- Closes the globe where two suction tubes of a pool cleaner meet, and holds the hose swivel.
- Datum: globe centre, z toward the hose.
- Lower half: oval of 120 × 86 mm at z 0, with a tongue 3 mm high, 1.85 mm inside the skin.
- Bearing ring: 31 × 49 × 1 mm, split, lies at z 51 to 52 and takes 26 N of suction thrust.
- Swivel spigot: shoulder 45.8 mm across; must go in from the hose end.
- Nut: rim rests at z 72. Its skirt is 45.8 mm across, with two opposite lugs out to 48.6 mm between z 58 and 62.25. It locks by a quarter turn; its stop and detent take a 24 mm wide catch between them.
- The hose pulls with 100 N.
- Passes 15 mm pieces. No unscrewing moulds.
- 30,000 a year; chlorine, sun.

The nut's lugs need something to lock under, so the neck carries two inward lugs in a 49.2 mm bore. They are 24 mm wide and 4.5 mm high, and start at z 62.5, which leaves the nut 0.25 mm to turn. Inside they stand 46.2 mm apart, so the spigot's shoulder just passes. They overlap the nut's lugs by 1.2 mm: 100 N on 2 × 24 × 1.2 mm² is 1.7 MPa.

Such lugs are undercuts. Two blades on the inside core come up through slots in the ring's seat and form their undersides. The bearing ring then covers the slots but for a slit along its rim: the slots reach out to 49.9 mm across, the ring only to 49 mm. The two slits are 0.47 mm wide, 24 mm² together, and let in clean water that comes past the nut. At the pump's 0.3 bar that is 0.6 × 24 mm² × 7.7 m/s, or 0.4 m³/h at most. Pool pumps themselves differ by more, from 4.5 to 7 m³/h, so the slits can stay.

The shell is ASA, 3 mm thick, and is cemented over the lower half's tongue with 0.1 mm beside it. The outlet under the ring is 30.4 mm across, twice the largest piece of dirt.

CAD program (FreeCAD, mm):

```python
"""Globe upper shell."""

import math
import FreeCAD as App
import Part
from FreeCAD import Vector

DRAFT = 1
LEAD_IN = 0.5
SEAM_PLAY = 0.1  # beside the tongue of a cemented seam
SLIP = 0.3  # over a size that slides into a moulded seat
GLOBE_AT, GLOBE_WALL = 578, 3
GLOBE_R, GLOBE_SIDE, GLOBE_HALF = 60, 43, 52  # half axes: across the tubes, to the side, along the tubes
SEAM_W, SEAM_DEEP = 1.8, 0.8
BALL_SEAM_X, BALL_SEAM_R = 22.5, 68  # the curved seams of the ball pattern
TONGUE, GLOBE_LAP = 3, 1.85  # the tongue's height, and how far under the skin it stands
NECK_R, NECK_RING_R, NECK_RING_TOP, NECK_TOP = 27, 29, 627, 650
NECK_ROOT = 30
SWIVEL_SEAT, OUTLET_R, NECK_BORE_R = 629, 15.2, 24.6
LUG_R, LUG_HALF, LUG_SPAN = 23.1, 12, (640.5, 645)  # two bayonet lugs in the neck: inside radius, half width, from and to
LUG_CORE_Y = 19.4  # the steel under the lugs comes up through two slots in the seat, which the bearing ring covers but for a slit at its rim


def tan(angle):
    return math.tan(math.radians(angle))


def turned(points):
    """A solid of revolution about z from (radius, height) points."""
    corners = [Vector(r, 0, z) for r, z in points]
    profile = Part.Face(Part.makePolygon(corners + corners[:1]))
    return profile.revolve(Vector(0, 0, 0), Vector(0, 0, 1), 360)


def drafted_block(width, depth, y, start, end):
    """A block centred on (0, y) that narrows upwards by the draft."""
    a, b, high = width / 2, depth / 2, end - start
    d = high * tan(DRAFT)
    block = Part.makeWedge(-a, 0, -b, -b + d, -a + d, a, high, b, b - d, a - d)
    block.rotate(Vector(0, 0, 0), Vector(1, 0, 0), 90)
    block.translate(Vector(0, y, start))
    return block


def globe_ball(inset):
    ball = Part.makeSphere(GLOBE_HALF)
    ball.rotate(Vector(0, 0, 0), Vector(0, 0, 1), 30)
    matrix = App.Matrix()
    matrix.scale(*[(half - inset) / GLOBE_HALF for half in (GLOBE_R, GLOBE_SIDE, GLOBE_HALF)])
    return ball.transformGeometry(matrix)


def globe_dome():
    """Half of the globe, solid, with the seams of a ball."""
    reach = GLOBE_R + 5
    seams = [
        Part.makeBox(SEAM_W, 2 * reach, 3 * GLOBE_HALF, Vector(-SEAM_W / 2, -reach, -1.5 * GLOBE_HALF)),
        Part.makeBox(3 * GLOBE_R, 2 * reach, SEAM_W, Vector(-1.5 * GLOBE_R, -reach, -SEAM_W / 2)),
    ]
    for side in (-1, 1):
        base = Vector(side * (BALL_SEAM_X + BALL_SEAM_R), -reach, 0)
        outer = Part.makeCylinder(BALL_SEAM_R + SEAM_W / 2, 2 * reach, base, Vector(0, 1, 0))
        inner = Part.makeCylinder(BALL_SEAM_R - SEAM_W / 2, 2 * reach, base, Vector(0, 1, 0))
        seams.append(outer.cut(inner))
    pattern = seams[0].multiFuse(seams[1:]).removeSplitter()
    dome = globe_ball(0).cut(pattern).fuse(globe_ball(SEAM_DEEP)).removeSplitter()
    return dome.common(Part.makeBox(2 * reach, 2 * reach, reach, Vector(-reach, -reach, 0)))


def globe_plug(inset, high, taper):
    """An oval boss that stands on the globe's seam."""
    ovals = []
    for z in (0, high):
        oval = Part.Ellipse(Vector(0, 0, z), GLOBE_R - inset - z * tan(taper), GLOBE_SIDE - inset - z * tan(taper))
        ovals.append(Part.Wire(oval.toShape()))
    return Part.makeLoft(ovals, True, True)


def under_lugs():
    """The room under the neck's lugs, down through the seat"""
    start, end = SWIVEL_SEAT - 4 * GLOBE_WALL - GLOBE_AT, LUG_SPAN[0] - GLOBE_AT
    room = turned([(0, start), (NECK_BORE_R + 0.5, start), (NECK_BORE_R + 0.25, end), (0, end)])
    y = LUG_CORE_Y + (NECK_R - 1) / 2
    slots = [drafted_block(2 * LUG_HALF + 1, NECK_R, side * y, start, end) for side in (-1, 1)]
    return room.common(slots[0].fuse(slots[1]))


ring, seat, top, low, high = (s - GLOBE_AT for s in (NECK_RING_TOP, SWIVEL_SEAT, NECK_TOP, *LUG_SPAN))
lugs = turned([(LUG_R, low), (NECK_R - 1, low), (NECK_R - 1, high), (LUG_R + LEAD_IN, high), (LUG_R + 0.05, high - LEAD_IN)])
lugs = lugs.common(drafted_block(2 * LUG_HALF, 4 * NECK_R, 0, low, high))

shell = globe_dome()
shell = shell.fuse(turned([(0, NECK_ROOT), (NECK_RING_R + 0.3, NECK_ROOT), (NECK_RING_R, ring - 1), (NECK_RING_R - 1, ring), (NECK_R + 0.1, ring), (NECK_R, top), (0, top)])).removeSplitter()
shell = shell.cut(globe_ball(GLOBE_WALL))
shell = shell.cut(globe_plug(GLOBE_LAP - SEAM_PLAY, TONGUE + SLIP, 2))
# outlet, seat of the bearing ring, and the bayonet for the nut
shell = shell.cut(turned([(0, NECK_ROOT), (NECK_R - 1, NECK_ROOT), (NECK_R - 2.2, seat - 4.5), (NECK_R - 4, seat - GLOBE_WALL), (OUTLET_R + 1, seat - GLOBE_WALL + 0.3), (OUTLET_R, seat - 1.5), (OUTLET_R - 0.05, seat),
                          (NECK_BORE_R, seat), (NECK_BORE_R + 0.2, top - LEAD_IN), (NECK_BORE_R + 0.2 + LEAD_IN, top), (0, top)]))
shell = shell.cut(under_lugs())
shell = shell.fuse(lugs).removeSplitter()

result = shell
Part.show(result)
```
